We want one part to close the front of a 60,000 rpm grinding spindle, hold its front bearing in place and keep abrasive dust out. Zero is the front face of the Ø30 housing, and depths go inward.

The housing has an M27 x 0.75 thread, 6 mm deep, then a 2 mm relief. The bearing's outer ring, Ø22, starts at 8 mm, level with the end of the Ø26 sleeve round it; the bearing's inner ring and seal turn or must stay free inside about Ø18. A round shaft collar, Ø13.5, passes through the middle. Outside, the shaft has spanner flats from 3.5 mm ahead of the face, so stay behind those.

Cooling air, 30 l/min, arrives round the outside of the bearing and has to leave here. The part is tightened to 3 N m, with low-strength thread locker, and must come off again for a bearing change, 500 tools a year.

The outgoing air can do the sealing. A Ø14.5 bore round the Ø13.5 shaft leaves 22 mm², so 30 l/min blows out at about 23 m/s against the dust. Two grooves of Ø16.5, each 2 mm wide, make this gap a labyrinth. Nothing rubs at 60,000 rpm.

To let the air in from round the bearing, two slots cross the inner face, 6 mm wide and 1.2 mm deep. What remains of that face touches only the bearing's outer ring, between Ø18.5 and Ø21.5. The flange stops 0.25 mm short of the housing, so that the ring seats on the bearing first. With errors of 0.05 mm each in the housing, the sleeve and the ring, and 0.04 mm in the bearing's width, 0.19 mm can be lost, which still leaves 0.06 mm. With a gap of only 0.1 mm the flange could land first, 0.09 mm too soon, and leave the bearing loose.

The flange is Ø29.5 and ends 3.5 mm ahead of the housing, level with the start of the shaft's flats. Two Ø2.2 holes on a 24.2 mm circle take a face spanner with 2 mm pins.

C45 is strong enough for a fine thread at 3 N m. Thread, bearing face and labyrinth are turned in one chucking so that they run true to each other; then the ring is milled, drilled and blackened.

The model, in CadQuery:

```python
"""Nose ring. Clamps the front bearing and its sleeve. z = 0 is the housing's face."""

import cadquery as cq

EDGE, LEAD_IN = 0.3, 0.5
RELIEF_W = 2
RELIEF_UNDER = 1.2
BODY_D = 30  # the housing's outside; the slots are cut this long
NOSE_RING_D, NOSE_RING_T = 29.5, 3.5
NOSE_THREAD, NOSE_THREAD_L, NOSE_RING_BORE, LABYRINTH_D, LABYRINTH_W = 27, 6.5, 14.5, 16.5, 2
THREAD_DEPTH = 8  # of the housings' inside threads with their reliefs
LABYRINTH_AT = (-1, 2.5)
PIN_HOLE_D, PIN_HOLE_DEPTH, PIN_PCD = 2.2, 2.4, 24.2  # for a face spanner with 2 mm pins
NOTCH_W, NOTCH_DEPTH = 6, 1.2  # the two crossed slots make four notches, which let the cooling air in
ABUTMENT_D, THRUST_D = 18.5, 21.5  # nose ring and sleeve touch only the front bearing's outer ring
NOSE_RING_GAP = 0.25  # errors can take 0.19 of it, and the ring still seats on the bearing first


def air_notches(z):
    """Two slots that cross on the axis."""
    plane = cq.Workplane("XY", origin=(0, 0, z - NOTCH_DEPTH))
    slot = plane.rect(BODY_D, NOTCH_W).extrude(NOTCH_DEPTH)
    return slot.union(plane.rect(NOTCH_W, BODY_D).extrude(NOTCH_DEPTH))


# The cooling air comes in by its notches and leaves by its labyrinth
relief, gap = NOSE_THREAD - RELIEF_UNDER, NOSE_RING_GAP
ring = (
    cq.Workplane("XZ")
    .polyline([
        (NOSE_RING_BORE / 2, -NOSE_RING_T + EDGE),
        (NOSE_RING_BORE / 2 + EDGE, -NOSE_RING_T),
        (NOSE_RING_D / 2 - LEAD_IN, -NOSE_RING_T),
        (NOSE_RING_D / 2, -NOSE_RING_T + LEAD_IN),
        (NOSE_RING_D / 2, -gap),
        (relief / 2, -gap),
        (relief / 2, RELIEF_W - gap),
        (NOSE_THREAD / 2, RELIEF_W - gap),
        (NOSE_THREAD / 2, NOSE_THREAD_L - LEAD_IN),
        (NOSE_THREAD / 2 - LEAD_IN, NOSE_THREAD_L),
        (THRUST_D / 2, NOSE_THREAD_L),
        (THRUST_D / 2, THREAD_DEPTH),
        (ABUTMENT_D / 2, THREAD_DEPTH),
        (NOSE_RING_BORE / 2, THREAD_DEPTH - (ABUTMENT_D - NOSE_RING_BORE) / 2),
    ])
    .close()
    .revolve(360, (0, 0, 0), (0, 1, 0))
)
ring = ring.cut(air_notches(THREAD_DEPTH))

for z in LABYRINTH_AT:
    ring = ring.cut(cq.Workplane("XY", origin=(0, 0, z)).cylinder(LABYRINTH_W, LABYRINTH_D / 2))

pin_holes = (
    cq.Workplane("XY", origin=(0, 0, -NOSE_RING_T))
    .polarArray(PIN_PCD / 2, 0, 360, 2)
    .circle(PIN_HOLE_D / 2)
    .extrude(PIN_HOLE_DEPTH)
)

result = ring.cut(pin_holes)
```
